- Keeps sand and fingers out of the two gears that drive a rover's gripper.
- The cover stands on a flat end plate. Datum: the first gear's axis, on the plate's outer face. Seen from outside, x runs to the left and y up.
- Gears: 26 outside, at (0, 0) and (−24, 0). With hubs and shaft ends they reach 14 above the plate.
- M3 threads in the plate at (−32, −25) and (4, −25).
- A screw head, 5.5 across and 2.4 high, stands on the plate at (−40, 18).
- The plate ends at x = 17, where a rail plate stands 1 mm proud. Its other edges are at x = −49 and 29 above the datum.
- Knocks against rocks; no working load.
- One a year.

One small box with thick and thin places is a natural piece to print in nylon powder.

The hollow is 53 × 32 mm and 16 mm deep. That leaves at least 1 mm round the teeth and 2 mm over the shaft ends. Walls and roof are 2 mm, enough for knocks on so short a span.

Both threads lie below the gears, so the cover has a solid foot there, 14 mm wide. The screws clamp through 16 mm of nylon, with their heads partly sunk in 2 mm recesses.

The front wall ends at x = 16.5, 0.5 mm short of the rail plate. Flush with the plate's edge, it could foul the rail plate: a printed face may stray by 0.3 mm, and the screw holes give way by only 0.2 mm. The wall's inner face, at x = 14.5, still leaves 1.5 mm to the teeth. At the upper rear corner the neighbouring screw head would stand only 0.6 mm away, so a 7 mm relief, 3.5 mm deep, shaves that corner a little.

The model, in CadQuery:

```python
"""Gear cover.

x and y run as in the brief, but the first gear's axis lies at (226, 13).
z runs from the roof's outside, at 0, to the plate's outer face, at 18.
"""

import cadquery as cq

CLEARANCE = {3: 3.4}
GRIP_FRONT = 243
GEAR_COVER_BOLTS = [(x, -12) for x in (194, 230)]

cover = (
    cq.Workplane("XY", origin=(185.5, -19, 0))
    .box(GRIP_FRONT - 0.5 - 185.5, 48, 18, centered=False)  # clear of the rail plate, which begins at GRIP_FRONT
    .edges("|Z")
    .fillet(5)
)
cavity = (
    cq.Workplane("XY", origin=(187.5, -5, 2))
    .box(GRIP_FRONT - 2.5 - 187.5, 32, 16, centered=False)
    .edges("|Z")
    .fillet(4)
)
relief = cq.Workplane("XY", origin=(186, 31, 14.5)).circle(7 / 2).extrude(3.5)
counterbores = cq.Workplane("XY").pushPoints(GEAR_COVER_BOLTS).circle((2 * 3 + 0.5) / 2).extrude(2)
clearance_holes = cq.Workplane("XY").pushPoints(GEAR_COVER_BOLTS).circle(CLEARANCE[3] / 2).extrude(18)

result = cover.cut(cavity).cut(relief).cut(counterbores).cut(clearance_holes)
```
